Around the rim of an omni wheel sit small free-turning rollers, and this is the hard centre of one, running on a fixed 2 mm steel pin. A soft TPU tyre is moulded over it afterwards, centred on its length: 16 mm long, 11 mm in diameter at the belly and about 7.5 mm at the ends. The roller turns between two nylon walls 17 mm apart, carries up to 2.7 N at up to about 1,350 rpm, and 4.3 N as it climbs a mat edge, on dry, dusty indoor floors without any oiling, and is used 12,000 times a year.

With no oil and no room for a bearing, the core must be its own bearing, so I choose acetal, which runs dry on steel. The load is small: 4.3 N on only 2 mm of the bore's length is 1.1 MPa.

TPU doesn't bond well to acetal, so the shape holds the tyre. The outside swells from 4.6 mm near the ends to 6 mm at the belly, and the tyre can't slide off either way. At the belly the tyre is still 2.5 mm thick.

The same double cone suits a two-part mould that splits at the belly. The bore widens from 2.2 mm in the middle to 2.38 mm at the mouths, so a core pin draws from each end.

The core is 16.6 mm long. It stands 0.3 mm out of the tyre at each end, where the tyre's mould can hold it, and where hard acetal instead of soft tyre touches the walls. End play is 0.4 mm.

The part in OpenSCAD (millimetres):

```openscad
// Roller core.

$fn = 96;

tyre_l = 16;

// the belly keys the tyre
core_l = 16.6;
core_end_d = 4.6;
core_mid_d = 6;
core_bore = 2.2;
core_mouth = 2.38;

core_half = [
    [core_mid_d / 2 - 0.02, 1],
    [core_end_d / 2, tyre_l / 2 - 1],
    [core_end_d / 2, core_l / 2]
];
core_skin = concat(
    [for (i = [len(core_half) - 1 : -1 : 0]) [core_half[i][0], -core_half[i][1]]],
    [[core_mid_d / 2, 0]],
    core_half
);

module core() {
    rotate_extrude()
        polygon(concat(
            [[core_mouth / 2, -core_l / 2]],
            core_skin,
            [[core_mouth / 2, core_l / 2], [core_bore / 2, 0]]
        ));
}

core();
```
